A robot has a light strip across its plastic nose. White LEDs on a board shine through a slot, and a window must close the slot and blend the separate points into one band.

- Seat in the nose: 196.4 x 9.4 mm and 1.5 mm deep, open to the front.
- Slot behind the seat: 176 x 6.6 mm, on the same centre.
- The LED board's face lies about 11 mm behind the seat's floor.
- The window may stand up to 1 mm proud of the nose.
- It carries no load, but meets splashes and wiping.
- No visible fixings; 100 a year.

Clear plastic would show every LED, so the material is opal acrylic, which scatters the light within its own thickness.

Stock sheet 2 mm thick stands 0.5 mm proud of the 1.5 mm seat. The outline is 195 x 9 mm, with corners rounded by 0.5 mm. That leaves 0.2 mm above and below, which covers the tolerances of both parts in height. The same gap would not do in length: a nose sintered from PA12 holds about 0.3 %, so the seat may come out 0.6 mm short, and a 196 mm window would have only 0.4 mm to spare. At 195 mm the window has 0.7 mm at each end, and still 0.4 mm in the shortest seat.

It is glued. The seat leaves a ledge 10 mm long at each end but only 1.4 mm high above and below the slot, so most of the adhesive goes at the ends, out of the light. A thin line of it must still run unbroken above and below the slot, or splashes get through to the LED board.

Laser cutting suits acrylic and leaves a smooth edge, which matters here because part of the edge is seen. Nothing else is machined.

The model, in build123d, which lacks the adhesive:

```python
"""Diffuser."""

from build123d import *

Z = Vector(0, 0, 1)
LIGHT_L = 195  # the nose's seat, 196.4 long, may come out 0.6 short
LIGHT_H = 9
DIFFUSER_T = 2


def outline(points):
    """A flat face through corners (x, y, z), or (x, y, z, radius) where they are rounded."""
    face = Face(Wire.make_polygon([p[:3] for p in points]))
    for p in points:
        if len(p) > 3:
            face = face.fillet_2d(p[3], [min(face.vertices(), key=lambda v: (Vector(v) - Vector(p[:3])).length)])
    return face


def prism(points, by, mode=Mode.ADD):
    extrude(outline(points), amount=Vector(by).length, dir=by, mode=mode)


def block(xs, ys, zs, radius=0, mode=Mode.ADD):
    """A box between limits, its upright edges rounded."""
    corners = [(xs[a], ys[b], zs[0], radius)[:4 if radius else 3] for a, b in ((0, 0), (1, 0), (1, 1), (0, 1))]
    prism(corners, Z * (zs[1] - zs[0]), mode)


def centred(size):
    return -size / 2, size / 2


with BuildPart() as diffuser:
    block(centred(LIGHT_L), centred(LIGHT_H), (0, DIFFUSER_T), 0.5)

result = diffuser.part
```
